Please design the top cover of a toy quadcopter, 200,000 a year. It closes over the electronics, caps the motors and must survive 1 m falls at 17 g. Datum: middle of the main board's top face, lens toward -y, mm.

- Motors: 6 across, tops at z 5.9, at x, y ±16.3; 3.1 hubs from z 7.2 up. Blades sweep 15 round each axis, down to z 8.8.
- Screws: 1.4 thread, from below at ±10.75, standing 4.1 above the board.
- Recorder board: 16.6 x 13.8, centred at x 0.5, top at z 2.8. Hold it down: its +x half lies on a springy pad, its -x half on a plug.
- Card socket: mouth at x 9.7, 12 wide, 1.4 high; the card is pushed in by hand.
- Charging socket: x -4.2, face at y 11.6, 4.25 wide, 3.4 high; wings 7.25 wide, 7.65 over their solder tabs, 1.6 high.
- Lens: 5.2 across, axis at x 0, z -0.8, front at y -12.9; the camera's 6 mm square body behind it starts at y -10.6.
- Main board: 0.8 thick; at the lens its front edge is cut back to y -10.7, over a width of 13.2.
- Lower shell: a bar outboard of each motor, 4.9 from its axis, underside at z 0.9.

I mould it in ABS with a 1.05 mm main wall, in a plain two-plate tool. The card slot and the charging notch are open at the rim, so the core forms them and the main board becomes their floor. The slot narrows from 13.6 mm to 12.1 mm and its roof slopes down, which funnels the card to its socket. A scoop in that side gives a finger room.

Over each motor a collar clears the can by 0.15 mm and ends in a lip 0.3 mm above it, with a hole for the shaft; the hub turns just above it. The collar's wall is only about 0.5 mm there, the place to watch in filling.

Four 3.1 mm bosses with 1.1 mm pilots take the screws, and webs tie them to the arm walls. Four ribs hold the recorder: the pair on the pad's side touches the board, the pair on the plug's side stands 0.15 mm off. Small catches reach 0.16 mm under the bars, with 45° tops so the cover pulls off again.

The webs and the four ribs are at most 0.6 mm thick, 0.57 of the 1.05 mm wall: at 1.4 mm, a third thicker than the wall, they would leave sink marks in the top. The screw bosses will still mark the top: their walls are 1.0 mm, and the screws need that much to form their thread without splitting them. The tool must therefore give the top a fine spark texture, to mask those four marks.

CAD program (FreeCAD, mm):

```python
"""Canopy. The brief's datum, the middle of the main board's top face, lies at z = 13.8 (DECK) here."""

import math
import FreeCAD as App
import Part
from FreeCAD import Vector

ARM = 23.0  # middle to motor axis
ARM_ANGLES = (-45, -135, 135, 45)  # front left, front right, rear right, rear left
ARM_WIDTH = 6.4
BODY = 24.0  # the centre body, square at the seam
POD_R = 4.6
SEAM = 13.0  # rim of the lower shell, underside of the main board, axis of the lens
BOARD_T = 0.8
DECK = SEAM + BOARD_T
CANOPY_WALL = 1.05
DRAFT = 3.0
CROWN, CROWN_R = 21.3, 78.0  # the cross-shaped back and its dome
BACK_BEND, BACK_EDGE_R = 9.0, 1.6
CHEEK_TOP, CHEEK_R, CHEEK_EDGE_R = 20.3, 45.0, 2.2  # the cheeks between the arms
SCOOP = 1.3  # finger scoop at the card slot; it flares out by 1.5 times this at the arms
SCOOP_R = ((BODY / 2) ** 2 + (2.5 * SCOOP) ** 2) / (5 * SCOOP)
SCOOP_X = BODY / 2 - SCOOP + SCOOP_R
SHOULDER, SHOULDER_R = 18.4, 4.25
COLLAR_TOP, COLLAR_LIP, COLLAR_R, COLLAR_HOLE = 20.9, 20.0, 3.6, 4.6
BLEND_R = 0.5
SKIRT_WIDTH = 12.4  # hides the board's edge beside the lens
SKIRT_GAP = 0.15  # so that the canopy seats on the board and not on its skirt
SLOT_WIDTH, SLOT_TOP = 13.6, 16.1
THROAT_WIDTH, THROAT_X, THROAT_LAND = 12.1, 10.65, 0.45  # the slot's roof and cheeks funnel the microSD card to its socket, and end in a land
THROAT_PLAY = 0.25  # over the card and over its socket: the socket alone places the card, and the canopy stands clear
CATCH_WIDTH, CATCH_R, CATCH_H = 3.4, 5.05, 0.6  # it bends the lower shell's bar by 0.16, and its top slopes at 45 degrees so that the canopy pulls off again
KEEPER_X, KEEPER_Y, KEEPER_L, KEEPER_T, KEEPER_PLAY = 7.1, 6.3, 1.8, 0.6, 0.15  # four short ribs keep the recorder on its plug and pad
WEB_T = 0.6  # ties each screw boss to the arm's walls; thin, like the ribs, so that the top does not sink over it
NOSE_FRONT, NOSE_D, NOSE_BORE = -13.6, 6.9, 5.4
NOSE_ROOT, NOSE_SIDE, NOSE_CORNER = -11.4, 7.8, 1.4
SCREW_OUT = -7.8
SCREW_PILOT = 1.1
BOSS_D = 3.1
PILOT_END = 18.7  # cored up to the canopy's wall, so that its back sinks less
MOTOR_D = 6.0
MOTOR_HOLE = MOTOR_D + 0.3  # the collar clears the can by 0.15 a side, and backs it up in a crash
CAMERA_FRONT = -10.6
STACK_H = 2.0
RECORDER_AT = 0.5
RECORDER_Z = DECK + STACK_H
RECORDER_TOP = RECORDER_Z + BOARD_T
CARD_SOCKET_X, CARD_SOCKET_L, CARD_SOCKET_W, CARD_SOCKET_H = 4.0, 11.4, 12.0, 1.4  # microSD push-pull socket, on the main board
CARD_SOCKET_SHEET = 0.15
CARD_MOUTH, CARD_TOP = CARD_SOCKET_X + CARD_SOCKET_L / 2, DECK + CARD_SOCKET_H - CARD_SOCKET_SHEET
CHARGE_X = -4.2
CHARGE_W = 4.25
CHARGE_H = 3.4
WING_H = 1.6
WING_NOTCH_WIDTH = 8.5  # the foot of the canopy's notch clears the wings and their solder


def at_pods(feature):
    """A feature that is drawn about one motor's axis, repeated on all four arms."""
    placed = feature.translated(Vector(ARM, 0, 0))
    return [placed.rotated(Vector(0, 0, 0), Vector(0, 0, 1), angle) for angle in ARM_ANGLES]


def revolved(wire):
    return Part.Face(wire).revolve(Vector(0, 0, 0), Vector(0, 0, 1), 360)


def turned(*points):
    """A solid of revolution about z from (radius, height) points."""
    return revolved(Part.makePolygon([Vector(r, 0, z) for r, z in points + points[:1]]))


def outline(points, z):
    """A closed polygon at that height."""
    return Part.makePolygon([Vector(x, y, z) for x, y in points + points[:1]])


def drafted(x, y, length, width, z0, z1, draft=DRAFT):
    """A block of that size at z0 that narrows toward z1."""
    ends = []
    for z in (z0, z1):
        inset = abs(z - z0) * math.tan(math.radians(draft))
        a, b = length / 2 - inset, width / 2 - inset
        ends.append(outline([(x - a, y - b), (x + a, y - b), (x + a, y + b), (x - a, y + b)], z))
    return Part.makeLoft(ends, True, True)


def dome(top, radius):
    ball = Part.makeSphere(radius)
    turn = App.Rotation(Vector(1, 0, 0), 90) * App.Rotation(Vector(0, 1, 0), 90)
    ball.Placement = App.Placement(Vector(0, 0, top - radius), turn)
    return ball


def nose_section(side, corner, y):
    """A square with round corners, upright about the lens axis."""
    a, b = side / 2, side / 2 - corner
    m = b + corner * math.sqrt(0.5)
    edges = []
    for angle in (0, 90, 180, 270):
        turn = App.Rotation(Vector(0, 1, 0), angle)
        p = [turn.multVec(Vector(px, 0, pz)) + Vector(0, y, SEAM) for px, pz in ((a, b), (a, -b), (m, -m), (b, -a))]
        edges.append(Part.LineSegment(p[0], p[1]).toShape())
        edges.append(Part.Arc(p[1], p[2], p[3]).toShape())
    return Part.Wire(edges)


def nose():
    """The lens housing, square at its root and round at its mouth. The seam halves it."""
    root = nose_section(NOSE_SIDE, NOSE_CORNER, NOSE_ROOT)
    mouth = nose_section(NOSE_D, NOSE_D / 2 - 0.15, NOSE_FRONT)
    housing = Part.makeLoft([root, mouth], True, True)
    return housing.fuse(Part.Face(root).extrude(Vector(0, 3.0, 0))).removeSplitter()


def lens_bore():
    return Part.makeCylinder(NOSE_BORE / 2, CAMERA_FRONT - NOSE_FRONT + 1, Vector(0, CAMERA_FRONT + 0.5, SEAM), Vector(0, -1, 0))


def back_plan(inset, end, z):
    """The cross of the four arms, with its inner corners rounded."""
    half = ARM_WIDTH / 2 - inset
    bend = ARM_WIDTH / 2 + BACK_BEND  # the middle of each bend lies this far along both of its arms
    m = bend - (bend - half) * math.sqrt(0.5)
    edges = []
    for angle in (45, 135, 225, 315):
        turn = App.Rotation(Vector(0, 0, 1), angle)
        p = [turn.multVec(Vector(x, y, z)) for x, y in ((bend, -half), (end, -half), (end, half), (bend, half), (m, m), (half, bend))]
        edges += [Part.LineSegment(p[i], p[i + 1]).toShape() for i in range(3)]
        edges.append(Part.Arc(p[3], p[4], p[5]).toShape())
    return Part.Wire(edges)


def canopy_back(inset):
    height = CROWN - SEAM + 1
    narrowing = height * math.tan(math.radians(DRAFT))
    back = Part.makeLoft([back_plan(inset, ARM, SEAM), back_plan(inset + narrowing, ARM - narrowing, SEAM + height)], True, True)
    back = back.common(dome(CROWN - inset, CROWN_R - inset))
    rim = [e for f in back.Faces if isinstance(f.Surface, Part.Sphere) for e in f.Edges]
    return back.makeFillet(BACK_EDGE_R - inset, [e for e in rim if math.hypot(e.CenterOfMass.x, e.CenterOfMass.y) < ARM - 2])


def canopy_cheeks(inset):
    half = BODY / 2 - inset
    flare = half + 1.5 * SCOOP
    height = CROWN - SEAM
    cheeks = drafted((flare + 1 - half) / 2, 0, flare + 1 + half, 2 * half, SEAM, CROWN)
    scoop_r = (half ** 2 + (2.5 * SCOOP) ** 2) / (5 * SCOOP)
    scoop = Part.makeCone(scoop_r, scoop_r + height * math.tan(math.radians(DRAFT)), height, Vector(half - SCOOP + scoop_r, 0, SEAM))
    cheeks = cheeks.cut(scoop).common(dome(CHEEK_TOP - inset, CHEEK_R - inset))
    rim = [e for f in cheeks.Faces if isinstance(f.Surface, Part.Sphere) for e in f.Edges]
    return cheeks.makeFillet(CHEEK_EDGE_R - inset, rim)


def rounded_corner(before, corner, after, radius):
    """Start, middle and end of the arc that rounds a corner between two straight lines."""
    u = (before - corner).normalize()
    v = (after - corner).normalize()
    half = u.getAngle(v) / 2
    reach = radius / math.tan(half)
    middle = corner + (u + v).normalize() * (radius / math.sin(half) - radius)
    return corner + u * reach, middle, corner + v * reach


def canopy_pod():
    radius = 0.45
    foot, centre, top = Vector(POD_R, 0, SEAM), Vector(0, 0, SEAM), Vector(0, 0, COLLAR_TOP)
    rim = Vector(COLLAR_R, 0, COLLAR_TOP)
    neck = Vector(COLLAR_R + 0.15, 0, SHOULDER + 0.4)
    shoulder = Vector(SHOULDER_R, 0, SHOULDER)
    belly = Vector(POD_R - 0.1, 0, (SHOULDER + SEAM) / 2)
    rim_arc = rounded_corner(top, rim, neck, radius)
    neck_arc = rounded_corner(rim, neck, shoulder, radius)

    # The shoulder is rounded between a straight line and the arc of the wall
    wall = Part.Arc(shoulder, belly, foot).toShape().Curve
    along = (shoulder - neck).normalize()
    inward = Vector(along.z, 0, -along.x)
    offset = shoulder + inward * radius - wall.Center
    a = offset.dot(along)
    back = a - math.sqrt(a ** 2 - offset.dot(offset) + (wall.Radius - radius) ** 2)
    start = shoulder - along * back
    middle = start + inward * radius
    end = wall.Center + (middle - wall.Center) * (wall.Radius / (wall.Radius - radius))
    bulge = middle + ((start - middle).normalize() + (end - middle).normalize()).normalize() * radius

    pod = revolved(Part.Wire([
        Part.LineSegment(foot, centre).toShape(),
        Part.LineSegment(centre, top).toShape(),
        Part.LineSegment(top, rim_arc[0]).toShape(),
        Part.Arc(*rim_arc).toShape(),
        Part.LineSegment(rim_arc[2], neck_arc[0]).toShape(),
        Part.Arc(*neck_arc).toShape(),
        Part.LineSegment(neck_arc[2], start).toShape(),
        Part.Arc(start, bulge, end).toShape(),
        Part.Arc(end, belly, foot).toShape(),
    ]))
    # The catch that snaps under the lower shell's bar
    width = drafted((CATCH_R + 1) / 2, 0, CATCH_R + 1, CATCH_WIDTH, DECK, DECK + CATCH_H + 1)
    ring = turned((1, DECK), (CATCH_R, DECK), (CATCH_R - 0.02, DECK + CATCH_H), (CATCH_R - 0.82, DECK + CATCH_H + 0.8), (1, DECK + CATCH_H + 0.8))
    ring = ring.rotated(Vector(0, 0, 0), Vector(0, 0, 1), 180)  # keeps the ring's seam out of the catch
    return pod.fuse(ring.common(width)).removeSplitter()


def canopy_skin():
    skin = canopy_back(0)
    for swellings in ([canopy_cheeks(0)], at_pods(canopy_pod())):
        old_edges = Part.Compound([e for s in [skin] + swellings for e in s.Edges if not e.Degenerated])
        skin = skin.multiFuse(swellings).removeSplitter()
        # Blend the edges where the swellings meet the skin
        joints = []
        for edge in skin.Edges:
            if edge.Degenerated:
                continue
            middle = edge.discretize(3)[1]
            if middle.z > SEAM + 0.01 and old_edges.distToShape(Part.Vertex(middle))[0] > 0.001:
                joints.append(edge)
        skin = skin.makeFillet(BLEND_R, joints)
    skin = skin.fuse(nose()).removeSplitter()
    return skin.cut(Part.makeBox(3 * ARM, 3 * ARM, 10, Vector(-1.5 * ARM, -1.5 * ARM, SEAM - 10)))


def canopy_room():
    """The hollow under the canopy, with its screw bosses and ribs standing in it."""
    pod_room = turned((0, SEAM), (POD_R - CANOPY_WALL, SEAM), (MOTOR_HOLE / 2 + 0.07, SHOULDER - 0.9), (MOTOR_HOLE / 2, COLLAR_LIP), (0, COLLAR_LIP))
    pod_room = pod_room.makeFillet(0.3, [e for e in pod_room.Edges if isinstance(e.Curve, Part.Circle) and e.CenterOfMass.z > COLLAR_LIP - 0.01])

    boss = turned((0, DECK), (BOSS_D / 2, DECK), (BOSS_D / 2 + 0.08, CROWN), (0, CROWN))
    boss = boss.fuse(drafted(0, 0, WEB_T, ARM_WIDTH, CROWN, DECK, draft=0.7)).removeSplitter()
    boss = boss.cut(turned((0, DECK), (SCREW_PILOT / 2 + 0.15, DECK), (SCREW_PILOT / 2, DECK + 0.15), (SCREW_PILOT / 2 - 0.03, PILOT_END), (0, PILOT_END)))

    ribs = []
    for x, play in ((KEEPER_X, 0), (-KEEPER_X, KEEPER_PLAY)):
        for y in (KEEPER_Y, -KEEPER_Y):
            ribs.append(drafted(RECORDER_AT + x, y, KEEPER_L, KEEPER_T, CROWN, RECORDER_TOP + play, draft=0.7))

    land_r = SCOOP_R + CANOPY_WALL + THROAT_LAND
    throat = turned((0, SEAM), (land_r, SEAM), (land_r + (CROWN - SEAM) * math.tan(math.radians(DRAFT)), CROWN), (0, CROWN))
    throat = throat.translated(Vector(SCOOP_X, 0, 0))
    throat = throat.common(drafted(BODY / 2, 0, BODY / 2, SLOT_WIDTH + 1.4, CROWN, SEAM, draft=0.7))

    room = canopy_back(CANOPY_WALL).fuse(canopy_cheeks(CANOPY_WALL)).removeSplitter()
    room = room.multiFuse(at_pods(pod_room)).removeSplitter()
    for solid in at_pods(boss.translated(Vector(SCREW_OUT, 0, 0))) + ribs + [throat]:
        room = room.cut(solid)
    return room.removeSplitter()


def card_slot():
    """A funnel with the main board as its floor, from the slot's full size down to the socket's mouth. Its roof slopes at 45 degrees."""
    inner, outer, throat_top = CARD_MOUTH - 1, BODY / 2 + 2, CARD_TOP + THROAT_PLAY
    skin_r = SCOOP_R + (SLOT_TOP - SEAM) * math.tan(math.radians(DRAFT))
    deep_r = skin_r + SLOT_TOP - throat_top
    ends = []
    for z in (DECK, SLOT_TOP + 0.5):
        inset = (z - DECK) * math.tan(math.radians(DRAFT))
        shift = inset * math.tan(math.radians(22.5))  # the funnel's cheeks stand at 45 degrees
        half = [
            (inner + inset, THROAT_WIDTH / 2 - inset),
            (THROAT_X + shift, THROAT_WIDTH / 2 - inset),
            (THROAT_X + (SLOT_WIDTH - THROAT_WIDTH) / 2 + shift, SLOT_WIDTH / 2 - inset),
            (outer - inset, SLOT_WIDTH / 2 - inset),
        ]
        ends.append(outline([(x, -y) for x, y in half] + half[::-1], z))
    slot = Part.makeLoft(ends, True, True)
    roof = turned((0, DECK), (deep_r + 3, DECK), (deep_r + 3, throat_top), (deep_r, throat_top), (skin_r - 0.2, SLOT_TOP + 0.2), (0, SLOT_TOP + 0.2))
    slot = slot.common(roof.translated(Vector(SCOOP_X, 0, 0)))
    for over, height in ((0.2, CARD_SOCKET_H + THROAT_PLAY), (0.4, 0.4)):  # room for the socket and for its solder
        slot = slot.fuse(drafted(CARD_MOUTH + over - 1, 0, 2, CARD_SOCKET_W + 2 * over + 0.2, DECK, DECK + height))
    return slot.removeSplitter()


def canopy_underside():
    """All that is open downward: the board's layer but for the skirt, the lens bore, the card slot and the charge socket's stepped notch."""
    below = Part.makeBox(3 * ARM, 3 * ARM, BOARD_T + 1, Vector(-1.5 * ARM, -1.5 * ARM, SEAM - 1))
    below = below.cut(drafted(0, -BODY / 2 - 1, SKIRT_WIDTH, 6, DECK, SEAM + SKIRT_GAP))
    below = below.fuse(lens_bore())
    below = below.fuse(card_slot())
    for width, height in ((CHARGE_W + 0.8, CHARGE_H), (WING_NOTCH_WIDTH, WING_H)):
        below = below.fuse(drafted(CHARGE_X, BODY / 2 - 0.5, width, 4, DECK, DECK + height + 0.3))
    return below.removeSplitter()


def collar_hole():
    return turned((0, COLLAR_LIP), (COLLAR_HOLE / 2 - 0.05, COLLAR_LIP), (COLLAR_HOLE / 2, COLLAR_TOP - 0.2), (COLLAR_HOLE / 2 + 0.2, COLLAR_TOP), (0, COLLAR_TOP))


canopy = canopy_skin()
canopy = canopy.cut(canopy_room())
canopy = canopy.cut(canopy_underside())
for hole in at_pods(collar_hole()):
    canopy = canopy.cut(hole)

result = canopy.removeSplitter()
Part.show(result)
```
